A coloured band runs along the top front edge of the whole switchgear line. This is the piece for a 420 mm wide panel.

It stands on the panel's roof, which falls 3° toward the rear from its front edge and is 275 mm deep. The roof offers two 3.8 mm holes for 4.8 mm tapping screws, 130 mm to each side of the centre line and 23 mm behind the front edge, measured along the slope. The bands on the adjoining panels are upright, flush with the roof's front edge and 60 mm high; the line must look continuous.

It carries no load beyond a hand that leans on it. 600 a year, for a dry or damp indoor room.

A single folded strip of 2 mm DC01 does the job: laser-cut, bent twice and powder-coated dark blue.

The upright face is 60 mm high, to match its neighbours. The foot is 32 mm deep and stands at 93° to the face instead of 90°. It therefore lies flat on the 3° roof while the face stays upright. A 12 mm return along the top hides the cut edge and keeps the face straight under a hand.

The strip is 419 mm long, which leaves 0.5 mm at each end, so small errors in panel position don't make the bands collide. Two 5.5 mm holes give the 4.8 mm screws a little play for lining the band up.

The model, in OpenSCAD:

```openscad
// Feeder header.

$fn = 96;

HEADER_H = 60;
SHEET = 2;  // enclosure
FEEDER_WIDTH = 420;
BOX_SLOPE = 3;
HEADER_SCREW = [80, 23];
LIP = 12;
FLANGE = 32;

function polar(r, angle, about = [0, 0]) = about + r * [cos(angle), sin(angle)];

function arc(r, start, end, about) =
    let (steps = $fn / 4)
    [for (i = [0:steps]) polar(r, start + (end - start) * i / steps, about)];

// Section of bent sheet, with y across and z up; r is the inside radius.
module strip(slope, t, r = SHEET) {
    outside = r + t;
    low = [outside, outside * tan((90 - slope) / 2)];  // centres of the bends
    high = [outside, HEADER_H - outside];
    end = polar(FLANGE, -slope);

    polygon(concat(
        [end],
        arc(outside, 270 - slope, 180, low),
        arc(outside, 180, 90, high),
        [[LIP, HEADER_H], [LIP, HEADER_H - t]],
        arc(r, 90, 180, high),
        arc(r, 180, 270 - slope, low),
        [polar(t, 90 - slope, end)]
    ));
}

module header_screws(width, slope) {
    for (side = [-1, 1])
        rotate([-slope, 0, 0])
            translate([side * (width / 2 - HEADER_SCREW[0]), HEADER_SCREW[1], SHEET])
                children();
}

module header(width, slope) {
    difference() {
        rotate([90, 0, 90])
            linear_extrude(width - 1, center = true)
                strip(slope, SHEET);
        header_screws(width, slope)
            cylinder(r = 2.75, h = 10, center = true);
    }
}

header(FEEDER_WIDTH, BOX_SLOPE);
```
